- A yellow trim piece on a white robot's skirt. It carries the sweeping edge of the yellow cowl on above a horizontal seam.
- Datum: the robot's vertical axis, at floor level; angles run from the flank towards the front.
- The skirt behind it is round, with a radius of 211 at z = 453 and 186 at z = 520.
- The cowl below ends at z = 451 with an outer radius of 213.
- The visible edge passes 37 degrees at z = 453, 30 at 475, 22 at 497 and 11.5 at 519.
- At 0 degrees it meets a mirrored neighbour.
- No spilled drink may run in behind it. It is wiped daily and carries no load.
- Each robot has it in two places, diagonally opposite: 240 a year.

This is a small leaf, curved two ways, about 66 mm high, that must lie close on the skirt. A formed sheet would need its own tool and a difficult trim along the slanting edge. I sinter it from PA12 powder, then sand it and paint it yellow.

The inside follows the skirt at 0.2 mm, which is the layer of adhesive. It is bonded all over, so there is no pocket for a drink.

The wall is 3 mm. That puts the outside at 214 mm at the seam, about level with the cowl's 213, so the yellow reads as one surface. The slanting edge is cut straight out from the robot's axis, about 16 degrees off square to the leaning skirt, and keeps its full thickness; a feathered edge would chip and show white. At the flank it stops 0.5 mm short of the parting plane, for the seam to its neighbour.

The model, in FreeCAD:

```python
"""Left cowl tip. The cowl's end above the seam; bonded to the skirt all over, so that nothing runs in behind it. Its slanting edge is cut straight out from the robot's axis, a full wall thick."""

import math
import FreeCAD as App
import Part
from FreeCAD import Vector

WALL = 3
BOND = 0.2  # adhesive between two pieces
SEAM = 0.5  # each half stops this far short of the parting plane
HEM_Z, COWL_TOP = 30, 519
TIP_EDGE = [(453, 37), (475, 30), (497, 22), (COWL_TOP, 11.5)]  # the slanting edge, as height and degrees from the flank
SKIRT = ((425, 222, 222, 222, 2), (453, 211, 211, 211, 2), (520, 186, 186, 186, 2), (590, 169, 161, 161, 2), (646, 156, 139, 139, 2.1),
         (700, 147, 122, 122, 2.2), (750, 140, 111, 111, 2.3), (800, 136, 105, 105, 2.3), (830, 134, 102, 102, 2.3))
FRONT = 2
WAIST_Z = 800


def room(x, y, z):
    """A box between two values on each axis."""
    return Part.makeBox(x[1] - x[0], y[1] - y[0], z[1] - z[0], Vector(x[0], y[0], z[0]))


def front_room(z0, z1, back=SEAM, half=400):
    return room((-half, half), (-400, -back), (z0, z1))


def even(rows, step):
    """Rows at even steps, on curves that pass through the given ones and never overshoot them."""
    runs = [math.hypot(b[0] - a[0], max(abs(b[1] - a[1]), abs(b[2] - a[2]))) for a, b in zip(rows, rows[1:])]
    rates = [[(v - u) / h for u, v in zip(a, b)] for a, b, h in zip(rows, rows[1:], runs)]
    slopes = [rates[0], *([2 * p * q / (p + q) if p * q > 0 else 0 for p, q in zip(a, b)] for a, b in zip(rates, rates[1:])), rates[-1]]
    marks, count, out = [0], round(sum(runs) / step), []
    for run in runs:
        marks.append(marks[-1] + run)
    for i in range(count + 1):
        s = marks[-1] * i / count
        k = min(sum(m <= s for m in marks), len(runs)) - 1
        t, h = (s - marks[k]) / runs[k], runs[k]
        out.append([(1 + 2 * t) * (1 - t) ** 2 * a + t * (1 - t) ** 2 * h * p + t * t * (3 - 2 * t) * b + t * t * (t - 1) * h * q
                    for a, b, p, q in zip(rows[k], rows[k + 1], slopes[k], slopes[k + 1])])
    return out


def ring(z, half, deep, full, count=28):
    """Points round one section, from the middle of the back."""
    points = []
    for k in range(count):
        u, v = -math.sin(2 * math.pi * k / count), math.cos(2 * math.pi * k / count)
        size = (abs(u) ** full + abs(v) ** full) ** (1 / full)
        points.append(Vector(half * u / size, deep * v / size, z))
    return points


def skin(rows, depth=FRONT, inset=0):
    """The body through these rows, as deep behind as in front, and smaller all over by inset."""
    grid = [ring(*r) for r in even([(r[0], r[1], r[depth], r[4]) for r in rows], 28)]
    wires = []
    for i, points in enumerate(grid):
        below, above, moved = grid[max(i - 1, 0)], grid[min(i + 1, len(grid) - 1)], []
        for k, point in enumerate(points):
            out = (points[(k + 1) % len(points)] - points[k - 1]).cross(above[k] - below[k])
            out.normalize()
            if i in (0, len(grid) - 1):  # the two ends stay flat
                flat = 1 - out.z**2
                out = Vector(out.x / flat, out.y / flat, 0)
            moved.append(point - out * inset)
        curve = Part.BSplineCurve()
        curve.interpolate(Points=moved, PeriodicFlag=True, Parameters=[float(k) for k in range(len(moved) + 1)])
        wires.append(Part.Wire([curve.toShape()]))
    return Part.makeLoft(wires, True, False, False, 8)


sections = []
for z, turn in TIP_EDGE:
    a = math.radians(turn)
    axis = Vector(0, 0, z)
    sections.append(Part.makePolygon([axis, Vector(300 * math.cos(a), -300 * math.sin(a), z), Vector(300, 0, z), axis]))

p = Part.makeLoft(sections, True, False, False, 8)
p = p.common(front_room(HEM_Z, WAIST_Z))
p = p.common(skin(SKIRT, FRONT, -WALL - BOND))
p = p.cut(skin(SKIRT, FRONT, -BOND))

result = p
Part.show(result)
```
